At each end of a floor track a hydraulic buffer catches a runaway carriage with 65 kN, and this part must hold the buffer and pass that force into the track. Measured from the beam's end, its centreline and the buffer's axis, the buffer or its extension post sits on a face 100 mm beyond the end, by a 22 mm long M16 stud. Inside the beam, two 25 mm thick pads that may be drilled reach from 10 to 140 mm back, their faces 315 mm either side of the centreline, with 3 mm kept for shims. Parts of the carriage pass 30 mm above the axis; 600 are wanted a year.

The force arrives in the middle and leaves at two sides, so a flat U does the job, with the buffer's axis in its mid-plane to keep it from twisting. It is flame cut from 50 mm S355 plate, which stays 5 mm below the passing carriage.

Taken as a beam on its legs' centrelines, 579 mm apart, the bar sees 65 kN × 579 / 4 = 9.4 kNm. At 90 mm deep, and less the M16 thread in its middle, it is stressed to about 190 MPa.

Each 45 mm leg passes on 32.5 kN through a 16 mm dowel and two M16 screws; the dowel alone would see 160 MPa in shear. A flame-cut face is too rough to clamp, so both faces of each leg are milled, and so is the bar's inner face where the buffer or its post is screwed on. Two 9 mm holes in each leg hold the bracket meanwhile. The edges are chamfered 1.5 mm.

The part in CadQuery (millimetres):

```python
"""Buffer bracket: x runs outward from the beam's end, y from its centreline, and z up from the plate's underside, 25 below the buffer's axis."""

import cadquery as cq

WEB_Y, WEB_T = 346, 12
T, LAP, REACH, BAR, LEG, KNEE, NOSE = 50, 140, 190, 90, 45, 85, 215
SCREWS, DOWEL, HELD = (-115, -35), -75, (-95, -10)
BRACKET_PAD_T, BRACKET_SHIM = 25, 3  # the shims are picked to suit the welded beam
PITCH = {16: 2}
CLEAR = {8: 9, 16: 17.5}
EDGE_FLAME = 1.5  # chamfers on the edges that a hand meets
PRESS_PIN = 0.05  # pins in castings

PAD_FACE = WEB_Y - WEB_T / 2 - BRACKET_PAD_T
LEG_OUTER = PAD_FACE - BRACKET_SHIM
LEG_INNER = LEG_OUTER - LEG
LEG_SCREWS, LEG_DOWEL = [(x, T / 2) for x in SCREWS], [(DOWEL, T / 2)]
LEG_HOLES = [(x, way * (LEG_INNER + LEG / 2)) for x in HELD for way in (-1, 1)]

bar = REACH - BAR
side = [(bar, LEG_INNER), (-LAP, LEG_INNER), (-LAP, LEG_OUTER), (KNEE, LEG_OUTER), (REACH, NOSE)]

part = (
    cq.Workplane("XY")
    .polyline([*side, *[(x, -y) for x, y in side[::-1]]])
    .close()
    .extrude(T)
)
part = part.edges("|Z").filter(lambda e: abs(e.Center().x - bar) < 0.1).fillet(50)
part = part.edges("|Z").filter(lambda e: min(abs(e.Center().x - x) for x in (KNEE, REACH)) < 0.1).fillet(80)
part = part.faces("|Z").edges().chamfer(EDGE_FLAME)

screws = cq.Workplane("XZ").pushPoints(LEG_SCREWS).circle(CLEAR[16] / 2).extrude(LEG_OUTER, both=True)
dowels = cq.Workplane("XZ").pushPoints(LEG_DOWEL).circle((16 + PRESS_PIN) / 2).extrude(LEG_OUTER, both=True)
held = cq.Workplane("XY").pushPoints(LEG_HOLES).circle(CLEAR[8] / 2).extrude(T)  # they hold it while its legs are milled

# Blind thread, drilled three pitches deeper.
end = cq.Workplane("YZ", origin=(bar, 0, T / 2))
thread = end.circle(16 / 2).extrude(28)
drilled = end.circle((16 - PITCH[16]) / 2).extrude(28 + 3 * PITCH[16])

result = part.cut(screws).cut(dowels).cut(held).cut(thread).cut(drilled)
```
